- Stops a small steel hatch flush with its panel, and carries the magnet that keeps it shut.
- Datum: the opening's edge on the hatch's free side, at the panel's inner face. The panel is 1.5 mm steel sheet.
- The shut hatch ends 1.5 short of that edge; its inner face is level with the panel's.
- The magnet is a disc, 10 in diameter and 3 thick. Its axis lies 11.5 into the opening, and its face must be level with the panel's inner face.
- Keep clear of a finger notch that starts 31.5 above the magnet's axis, and of a hatch flange 28.5 below it.
- A push of 50 N on the shut hatch must not bend it.
- One per machine, 40 a year.

Panel and hatch share one inner plane, so a single flat bar behind both does the whole job: its front face is stop, magnet face and joint at once.

The bar is bright S235 flat, 20 × 6, sawn to 36. From the opening's edge, 15.5 lies behind the panel, enough to weld on, and 20.5 reaches into the opening. The magnet sits in a milled seat, 10.1 wide and 3 deep, glued in flush; 3 mm of steel remain behind it.

With 50 N on the very tip, the bending stress at the opening's edge is 50 × 20.5 / (20 × 6² / 6) = 9 MPa, so it stays straight. At 10 above and below the axis it keeps well clear of notch and flange. It is painted together with the panel, with the seat masked.

The model, in OpenSCAD:

```openscad
// Hatch stop. The origin is on the magnet's axis, at the panel's inner face.
// The opening's edge, the brief's datum, is at x = 11.5; y points inward from the panel and z up.

$fn = 96;

eps = 0.01;

hatch_magnet = [10, 3];  // diameter, depth

difference() {
    translate([-9, 0, -10])
        cube([36, 6, 20]);

    translate([0, -eps, 0])
        rotate([-90, 0, 0])
            cylinder(d = hatch_magnet[0] + 0.1, h = hatch_magnet[1] + eps);
}
```
